Needed 20 million times a year, this piece closes the top of a push button's housing, guides the plunger's stem and keeps its flange in. On the datum, the housing's top face, the housing is 5.96 mm square with a 4.94 mm round opening on the axis and four 0.9 mm posts standing on a 4.3 mm square; the stem is 3.5 mm across at that level and tapers to 3.1 mm at 4.95 mm up, and the flange below it is 4.7 mm across, with one flat 1.95 mm from the axis. The flange pushes up with about 0.6 N at rest and the stem slides 0.20 mm for 100,000 presses in damp kitchens; everything except the stem must stay below 1.45 mm over the datum.

Only a thin, flat plate is needed, so it is pierced and blanked from 0.25 mm stainless 304, which stands the damp without plating. There are no bends, which keeps the die short.

The centre hole is 3.7 mm: 0.10 mm of play a side round the stem, and 0.50 mm of overlap on the flange. At the flange's flat the overlap is only 0.10 mm, but the rest of the rim holds the plunger in. The plate is tumbled, because a burr on this hole would scrape the stem.

Four 1.0 mm holes drop over the 0.9 mm posts, whose ends are then hot staked into heads. The outline is 5.9 mm square, so when centred it lies 0.03 mm inside the housing's edge on each side. That leaves 0.30 mm of metal outside each post hole, more than the plate's thickness, so the webs survive piercing.

CAD program (FreeCAD, mm):

```python
"""Cover. Guides the stem and keeps the flange in."""

import FreeCAD as App
import Part
from FreeCAD import Vector

CORNER_R = 0.4
POST_PITCH = 4.3
POST_D = 0.9
COVER, COVER_T, COVER_HOLE_D = 5.9, 0.25, 3.7
POST_HOLE_D = POST_D + 0.1

cover = Part.makeBox(COVER, COVER, COVER_T, Vector(-COVER / 2, -COVER / 2, 0))
corners = [e for e in cover.Edges if e.BoundBox.ZLength > COVER_T / 2]
cover = cover.makeFillet(CORNER_R, corners)

cover = cover.cut(Part.makeCylinder(COVER_HOLE_D / 2, COVER_T))
for x in (-POST_PITCH / 2, POST_PITCH / 2):
    for y in (-POST_PITCH / 2, POST_PITCH / 2):
        cover = cover.cut(Part.makeCylinder(POST_HOLE_D / 2, COVER_T, Vector(x, y, 0)))

result = cover
Part.show(result)
```
